At the end of each drone arm, two level tubes, a strut and a motor come together. This part joins them.

Datum: the rotor axis, at the height of the tubes' tops; x points outward. The aluminium tubes are 25 wide and 40 high and converge at 21.5 degrees to x. Their square ends are centred at x 10, y ±46. A 10 mm lug for the strut is welded below on the centreline, its pin at x -9 and 53 mm down. The motor has a 92 mm neck, a pilot 53.9 mm across and 2 mm high, and four M8 threads on a 70 mm circle at 45 degrees. Three 8.5 mm leads rise at x -60, y 0 and ±11; their clamp needs M4 threads at (-54, ±27).

Peak thrust is 1,000 N upward, with 75 N m of torque. Rain must not enter the tubes.

The motor wants a flat, true seat, while the tubes want something to be welded to. I mill both from one block of 6061-T6: an 8 mm plate that lies on the tubes, and below it a 4 mm wall, 40 mm deep, that closes their ends and the tip against rain.

The plate stands 1.5 mm proud of the tubes' outer sides to give the weld a ledge. Four 9 mm holes take the motor's screws, each pulled with 250 N by the thrust. A 54 mm recess centres the pilot. It is 2.5 mm deep for a 2 mm pilot, so the motor rests on its neck and not on the pilot.

Welding pulls the plate, so the seat is left with stock and faced on the finished arm, together with the recess and the M4 threads. A notch 38 mm wide lets the leads up. It ends 49 mm from the axis, 3 mm outside the motor's neck.

CAD program (CadQuery, mm):

```python
"""Tip node."""

import math
import cadquery as cq

HALF = 500  # from the middle to each face of the frame
LUG_REACH = 30
MOTOR_R = 1420  # from the middle to each rotor axis
PIN_OUT, PIN_ALONG = HALF + LUG_REACH, 400  # root pins of the level tubes
ARM_W = 25
ARM_H = 40
ARM_L = 900
ARM_SPLAY = 21.5
ARM_FORK_END = 67
NODE_T, NODE_NOSE, NODE_TAIL, NODE_LIP, NODE_WALL, NODE_FILLET, NODE_CORNER = 8, 47, 62, 1.5, 4, 6.5, 5
NODE_NOTCH, NODE_NOTCH_AT, NODE_RECESS = 38, 49, 2.5  # way for the phase leads; seat for the motor's pilot
PHASE_CLAMP_SCREWS = [(-54, 27), (-54, -27)]
MOTOR_PCD = 70
PILOT_D = 54
CLEAR = {3: 3.4, 4: 4.5, 5: 5.5, 6: 6.6, 8: 9}  # clearance holes


def sin(degrees):
    return math.sin(math.radians(degrees))


def cos(degrees):
    return math.cos(math.radians(degrees))


def turned(point, degrees):
    return (point[0] * cos(degrees) - point[1] * sin(degrees), point[0] * sin(degrees) + point[1] * cos(degrees))


def ring(pcd, count, start=0):
    return [turned((pcd / 2, 0), start + 360 * k / count) for k in range(count)]


def outline(points):
    """A polygon; a third number rounds that corner."""
    sketch = cq.Sketch().polygon([p[:2] for p in points + points[:1]])
    for p in points:
        if len(p) > 2:
            sketch = sketch.reset().vertices(cq.NearestToPointSelector((p[0], p[1], 0))).fillet(p[2])
    return sketch.reset()


def on_arm(along, across):
    """A point of the left level tube's plan, from the rotor axis."""
    x, y = turned((along, across), -ARM_SPLAY)
    return (PIN_OUT - MOTOR_R + x, PIN_ALONG + y)


def beside_arm(x, across):
    return (x, on_arm(0, across)[1] - (x - on_arm(0, across)[0]) * sin(ARM_SPLAY) / cos(ARM_SPLAY))


def symmetric(half):
    return half + [(p[0], -p[1], *p[2:]) for p in half[::-1]]


def node_plate():
    edge = ARM_W / 2 + NODE_LIP
    return symmetric([(*beside_arm(NODE_NOSE, edge), NODE_CORNER), (*beside_arm(-NODE_TAIL, edge), NODE_CORNER), (-NODE_TAIL, NODE_NOTCH / 2),
                      (-NODE_NOTCH_AT, NODE_NOTCH / 2, NODE_FILLET)])


def node_wall():
    """The wall that closes the tip and both tubes."""
    butt, edge = ARM_FORK_END + ARM_L, ARM_W / 2
    return symmetric([(*beside_arm(NODE_NOSE, edge), NODE_CORNER), on_arm(butt, edge), on_arm(butt, -edge - 2), on_arm(butt + NODE_WALL, -edge - 2),
                      (*on_arm(butt + NODE_WALL, edge - NODE_WALL), NODE_FILLET), (*beside_arm(NODE_NOSE - NODE_WALL, edge - NODE_WALL), NODE_FILLET)])


plate = cq.Workplane("XY").placeSketch(outline(node_plate())).extrude(NODE_T)
wall = cq.Workplane("XY").placeSketch(outline(node_wall())).extrude(-ARM_H)

result = (
    plate.union(wall)
    .faces(">Z").workplane(origin=(0, 0, 0))
    .circle(PILOT_D / 2).cutBlind(-NODE_RECESS)
    .pushPoints(ring(MOTOR_PCD, 4, 45)).hole(CLEAR[8])
    .pushPoints(PHASE_CLAMP_SCREWS).hole(4)
)
```
